Design the outer slat support for a plasma table's bed. Two identical ones are used per table, one on each side of the middle, 60 a year.

The datum is mid-length of the table, on top of the cross members. These are at x = ±250, ±750 and ±1250, and short arms continue the same level to x = -1510. Each member has a pilot for a 4.8 mm tapping screw, 19 mm to one side of the support's line.

Twenty-four rows of slats cross at 119 mm pitch, from x = -1519 to 1218. They are 2.5 mm thick and 100 mm high, with undersides 30 mm above the datum. They cross at 14.6 degrees, to the left on one side of the table and to the right on the other. They must drop in and lift out by hand.

A typical crossing carries about 110 N. The cutting current, 60 A, returns through the support to an M5 cable lug at x = 1435, also 19 mm off the line. Hot slag falls on everything.

The support has to hold the slats upright, pass current and put up with slag. A folded comb does all three. It is galvanised DX51D, 3 mm thick, because paint would burn and would insulate the slats.

The section is an angle with a 70 mm upright leg and a foot that reaches 30 mm to one side for the screws. It runs 3050 mm, from x = -1600 to 1450, past the cable lug.

The slots are 40 mm deep, with floors at 30 mm. Their width is 2.5 / cos 14.6° + 3 x tan 14.6° + 0.5 = 3.9 mm. Cut square through the leg, they take a slat slanted either way, so one part serves both sides.

Under a slot only a 30 x 30 x 3 mm angle is left. Between members 500 mm apart it carries about 460 N: 460 x 500 / 8 = 29,000 Nmm on 650 mm³, or 45 MPa.

Seven 5.5 mm holes in the foot take six screws and the lug's bolt.

The model, in FreeCAD:

```python
"""Side holder."""

import math

import FreeCAD as App
import Part
from FreeCAD import Vector

EDGE_BREAK, LONG_EDGE = 0.3, 35  # sheets too large to tumble are deburred by hand at the bench, so no machine has a step for it
BAY = 500
RIB_X = [(k - 2.5) * BAY for k in range(6)]
CROSS_TOP = 450
SLAT_COUNT, SLAT_PITCH, FIRST_SLAT, SLAT_TOP = 24, 119, -1579, 580
SLAT_H = 100
SLAT_T = 2.5
SLAT_R = 1840
SLAT_X = [FIRST_SLAT + k * SLAT_PITCH for k in range(SLAT_COUNT)]
HOLDER_Y, HOLDER_X, HOLDER_H, HOLDER_FOOT, HOLDER_T, HOLDER_SCREW = 465, (-1600, 1450), 70, 30, 3, 19
WORK_LUG_X = 1435


def folded(x, h, foot, t):
    """The section at x of an angle of sheet t thick; the bend has an inside radius of t."""
    bend_y, bend_z = -1.5 * t, 2 * t

    def on_bend(r, degrees):
        a = math.radians(degrees)
        return Vector(x, bend_y + r * math.cos(a), bend_z + r * math.sin(a))

    outer = [on_bend(2 * t, a) for a in (0, -45, -90)]
    inner = [on_bend(t, a) for a in (-90, -45, 0)]
    foot_end = [Vector(x, -foot, 0), Vector(x, -foot, t)]
    top = [Vector(x, -t / 2, h), Vector(x, t / 2, h)]
    edges = [
        Part.LineSegment(top[1], outer[0]).toShape(),
        Part.Arc(*outer).toShape(),
        Part.LineSegment(outer[2], foot_end[0]).toShape(),
        Part.LineSegment(foot_end[0], foot_end[1]).toShape(),
        Part.LineSegment(foot_end[1], inner[0]).toShape(),
        Part.Arc(*inner).toShape(),
        Part.LineSegment(inner[2], top[0]).toShape(),
        Part.LineSegment(top[0], top[1]).toShape(),
    ]
    return Part.Face(Part.Wire(edges))


def break_edges(sheet, t, size):
    """Chamfers both sides of each long cut of a sheet t thick; a size of 0 leaves it as it comes from the laser."""
    raw = []
    for face in sheet.Faces:
        sides = [edge for edge in face.Edges if abs(edge.Length - t) > 0.01]
        if len(face.Edges) - len(sides) == 2 and sum(edge.Length for edge in sides) > 2 * LONG_EDGE:
            raw += sides
    return sheet.makeChamfer(size, raw) if size else sheet


def slat_holder(y, start, edge_break):
    """The comb that the slats cross at y; away from the middle they cross it at a slant."""
    slant = math.asin(y / SLAT_R)
    shift, slot = SLAT_R * (1 - math.cos(slant)), round(SLAT_T / math.cos(slant) + HOLDER_T * math.tan(slant) + 0.5, 1)
    holder = folded(start, HOLDER_H, HOLDER_FOOT, HOLDER_T).extrude(Vector(HOLDER_X[1] - start, 0, 0))
    slot_z = SLAT_TOP - SLAT_H - CROSS_TOP
    cuts = [
        Part.makeBox(slot, 2 * HOLDER_T, HOLDER_H, Vector(x + shift - slot / 2, -HOLDER_T, slot_z))
        for x in SLAT_X
    ]
    cuts += [
        Part.makeCylinder(5.5 / 2, HOLDER_T, Vector(x, -HOLDER_SCREW, 0))
        for x in [WORK_LUG_X, *RIB_X]
    ]
    holder = holder.cut(cuts).Solids[0]
    return break_edges(holder, HOLDER_T, edge_break)


result = slat_holder(HOLDER_Y, HOLDER_X[0], EDGE_BREAK)
Part.show(result)
```
